We need the arm that links the pan and roll motors of a drone's camera mount, 100 a year. Both axes cross at the camera's centre; measure from there.

Both motors are 27 mm across and 13 long, with M2.5 threads 8 mm either side and a 6 mm hollow shaft. The pan motor's turning face looks down at height 39. The roll motor's fixed face is 51 mm behind, its terminals 9 mm up.

Within 14 mm of the middle plane, ball and tilt motor swing up to height 33.5; farther back the yoke reaches height 26. The fixed cup above ends at height 40. Its rim has a stop track at 13.5 to 16 mm radius, up to height 42.5, that wants a 15° peg, 25° left of aft. The yoke's own peg, at 14 to 15.5 mm radius and 15° wide, stands above the roll axis, reaches 41 mm behind and must stop at 42° each way.

A 4.8 mm ribbon of leads links both shafts. The arm carries 0.2 kg.

The load is small, so room and stiffness shape this arm: any flex shows in the picture. I fill the corner between the motors and cut away only what the moving parts sweep: a 34 mm radius round the ball, and up to height 29 over the yoke. The arm is 26 mm wide and still 5 mm thick at the pan motor.

At the back a cup with a 4 mm floor takes the roll motor. A track through the cup's upper rim gives the yoke's peg 42° each way. On the arm's top stands the peg for the pan stop, 3 mm high, so it enters the fixed cup's rim while the arm itself stays 1 mm below.

The ribbon lies in an outside groove 5.4 mm wide and 1.6 deep, from one hollow shaft to the other. It runs out through the cup's rim, so no thin skin is left over it.

PA12 printed from powder makes cup, peg, track and groove together, which suits 100 a year.

CAD program (CadQuery, mm):

```python
"""Pan arm."""

import math

import cadquery as cq

CLEAR = {2.2: 2.5, 2.5: 2.9, 2.9: 3.3, 3: 3.4, 4: 4.5}  # clearance holes
DRIVE_D, DRIVE_H, DRIVE_BORE, DRIVE_SCREW, HEAD_ROOM = 27, 13, 6, 8, (5.4, 2)
CUP_D = 31
PAN_ARM_W = 26
ARM_T = 5
CUP_FLOOR = 4
YOKE_ROOM = 29
ROLL_Y, PAN_Z = 38, 39
ROLL_RANGE = (-40, 40)
PEG_R, PEG_ARC, PEG_H, PEG_PLAY, OVERRUN = (14, 15.5), 15, 3, 0.5, 2
PAN_PEG = 115
ROLL_PEG = 90
GROOVE_W, GROOVE_DEPTH, TERMINAL_R = 5.4, 1.6, 9  # for the leads, and where they reach a motor
BOTH = (1, -1)

PAN_DRIVE = cq.Plane(origin=(0, 0, PAN_Z + DRIVE_H), xDir=(-1, 0, 0), normal=(0, 0, -1))
ROLL_DRIVE = cq.Plane(origin=(0, ROLL_Y + DRIVE_H, 0), xDir=(1, 0, 0), normal=(0, -1, 0))
CENTER = [(0, 0)]
SCREWS = [(s * DRIVE_SCREW, 0) for s in BOTH]


def rods(drive, places, d, heights):
    """Cylinders along a gimbal motor's axis, between two heights."""
    low, high = heights
    return cq.Workplane(drive).workplane(offset=low).pushPoints(places).circle(d / 2).extrude(high - low)


def drive_cup(drive, d):
    """A cup round a gimbal motor, with the floor that its base is screwed to."""
    return rods(drive, CENTER, d, (-CUP_FLOOR, DRIVE_H - 1))


def drive_room(drive):
    floor = (-CUP_FLOOR, 0)
    return (
        rods(drive, CENTER, DRIVE_D + 0.3, (0, 4))
        .union(rods(drive, CENTER, DRIVE_D + 1, (4, DRIVE_H - 1)))
        .union(rods(drive, CENTER, DRIVE_BORE, floor))
        .union(rods(drive, [(0, TERMINAL_R)], GROOVE_W - 0.4, floor))
        .union(rods(drive, SCREWS, CLEAR[2.5], floor))
    )


def drive_flange(drive):
    """The disc that a gimbal motor's bell carries."""
    return rods(drive, CENTER, DRIVE_D, (DRIVE_H, DRIVE_H + ARM_T))


def flange_holes(drive):
    top = DRIVE_H + ARM_T
    seat = top - HEAD_ROOM[1]
    return (
        rods(drive, CENTER, DRIVE_BORE, (DRIVE_H, top + 1))
        .union(rods(drive, SCREWS, CLEAR[2.5], (seat - ARM_T, seat)))
        .union(rods(drive, SCREWS, HEAD_ROOM[0], (seat, top + 1)))
    )


def sector(drive, radii, heights, middle, arc):
    """A part of a ring round a gimbal motor's axis."""

    def at(radius, angle):
        return radius * math.cos(math.radians(angle)), radius * math.sin(math.radians(angle))

    start, end = middle - arc / 2, middle + arc / 2
    return (
        cq.Workplane(drive)
        .workplane(offset=heights[0])
        .moveTo(*at(radii[0], start))
        .lineTo(*at(radii[1], start))
        .threePointArc(at(radii[1], middle), at(radii[1], end))
        .lineTo(*at(radii[0], end))
        .threePointArc(at(radii[0], middle), at(radii[0], start))
        .close()
        .extrude(heights[1] - heights[0])
    )


def stop_track(drive, heights, peg, swing):
    """The way of a peg that stands at that angle and swings between two angles from there."""
    radii = PEG_R[0] - PEG_PLAY, PEG_R[1] + PEG_PLAY
    return sector(drive, radii, heights, peg + sum(swing) / 2, swing[1] - swing[0] + 2 * OVERRUN + PEG_ARC)


def rounded_block(width, reach, rise, radius):
    """A block from the origin to (reach, rise), with its far upper edge rounded."""
    return (
        cq.Workplane("XY")
        .box(width, reach, rise, centered=(True, False, False))
        .edges("|X and >Y and >Z")
        .fillet(radius)
    )


PAN_REACH = ROLL_Y + DRIVE_H + CUP_FLOOR
ELBOW_R = 24
BELL_PEG = (DRIVE_H - PEG_H, DRIVE_H)
CUP_TRACK = (BELL_PEG[0] - PEG_PLAY, DRIVE_H)

yoke_room = (
    cq.Workplane("XY")
    .box(PAN_ARM_W + 2, 2 * (ROLL_Y + 1), 2 * YOKE_ROOM)
    .edges("|X")
    .fillet(3)
)
swing_room = cq.Workplane("XY").cylinder(PAN_ARM_W + 2, PAN_Z - ARM_T, direct=cq.Vector(1, 0, 0))

groove = rounded_block(GROOVE_W, PAN_REACH, PAN_Z, ELBOW_R).cut(
    rounded_block(GROOVE_W + 2, PAN_REACH - GROOVE_DEPTH, PAN_Z - GROOVE_DEPTH, ELBOW_R - GROOVE_DEPTH)
)
# the groove runs out through the cup's rim
groove_end = (
    cq.Workplane("XY", origin=(0, PAN_REACH - GROOVE_DEPTH, 0))
    .box(GROOVE_W, GROOVE_DEPTH, CUP_D, centered=(True, False, False))
)

arm = (
    rounded_block(PAN_ARM_W, PAN_REACH, PAN_Z, ELBOW_R)
    .cut(swing_room)
    .cut(yoke_room)
    .union(drive_flange(PAN_DRIVE))
    .union(drive_cup(ROLL_DRIVE, CUP_D))
    .cut(drive_room(ROLL_DRIVE))
    .cut(flange_holes(PAN_DRIVE))
    .union(sector(PAN_DRIVE, PEG_R, BELL_PEG, PAN_PEG, PEG_ARC))
    .cut(stop_track(ROLL_DRIVE, CUP_TRACK, ROLL_PEG, ROLL_RANGE))
    .cut(groove)
    .cut(groove_end)
)

result = arm
```
